In a hand-turned metering pump, a cam moves each piston through a roller at the side of a rod. This is the rod. Datum: the piston's flat top, rod axis vertical.

- Piston: PTFE, with a central M3 thread 8.2 mm deep.
- Roller pin: 3 mm stainless steel, horizontal, axis 16.5 mm above the datum, held tight. The roller's middle is 5.2 mm to one side of the rod's axis.
- Frame guides: front and back faces 6.1 mm apart at their foot; a side wall 3.1 mm from the axis, away from the roller; the cam's face 3.3 mm from it on the roller's side.
- The rod passes a 12.7 mm round hole. A turning hub passes 3.65 mm above the pin's axis at the top of the stroke.
- Up to 85 N pushing and 48 N pulling; stroke 11 mm, greased.
- The rod must not turn.
- 8,000 a year.

A square rod can't turn between flat guides, so I start from 6 mm bright square bar in 303 stainless and machine only its lower end and the pin hole. That leaves 0.05 mm on each side at the guides' foot, and the 8.5 mm diagonal passes the round hole.

The body is 20 mm long. It ends 3.5 mm above the pin's axis, which keeps 2 mm of metal over the pin hole and still clears the hub. The hole is reamed to 2.98 mm, so the 3 mm pin presses in, with 1.5 mm of wall on each side.

Below, a 7.2 mm M3 stud is turned on the same piece. Pushing loads go through the square shoulder into the piston, not through the thread. Pulling loads do pass the stud. At its 2.3 mm relief, 48 N makes about 12 MPa. The roller's offset adds bending, up to 250 N·mm in a pull and 440 N·mm in a push, which the side wall, the cam's face and the seated shoulder share. The relief lets the shoulder seat fully.

The part in build123d (millimetres):

```python
"""Piston rod."""

from math import radians, tan
from build123d import *

DRAFT = 0.6
ROD_W = 6
ROD_PIN_Z = 16.5
ROD_H = 20
STUD_H = 7.2
PIN_D = 3


def lean(height):
    """How far a drafted wall moves in over its height."""
    return abs(height) * tan(radians(DRAFT))


def turned(*profile, mode=Mode.ADD):
    """A feature revolved about z from (radius, z) corners."""
    add(Solid.revolve(Face(Wire.make_polygon([(r, 0, z) for r, z in profile])), 360, Axis.Z), mode=mode)


def pad(w, h, z0, z1, draft=0, r=0, mode=Mode.ADD):
    """A rectangular block or hole, w by h at z0, of corner radius r; draft 1 narrows it toward z1, -1 widens it."""
    wide, narrow, more = (z0, z1, 0) if draft >= 0 else (z1, z0, -draft * lean(z1 - z0))
    face = Face.make_rect(w + 2 * more, h + 2 * more, Plane((0, 0, wide), (1, 0, 0), (0, 0, narrow - wide)))
    face = face.fillet_2d(r + more, face.vertices()) if r else face
    way = Vector(0, 0, narrow - wide)
    add(Solid.extrude_taper(face, way, abs(draft) * DRAFT) if draft else Solid.extrude(face, way), mode=mode)


ACROSS = Plane.YZ.location

with BuildPart() as rod:
    pad(ROD_W, ROD_W, 0, ROD_H)
    turned((0, 0), (1.15, 0), (1.15, -1.1), (1.5, -1.1), (1.5, 0.4 - STUD_H), (1.1, -STUD_H), (0, -STUD_H))  # M3 with relief
    with Locations(Pos(Z=ROD_PIN_Z) * ACROSS):
        Hole((PIN_D - 0.02) / 2)

result = rod.part
```
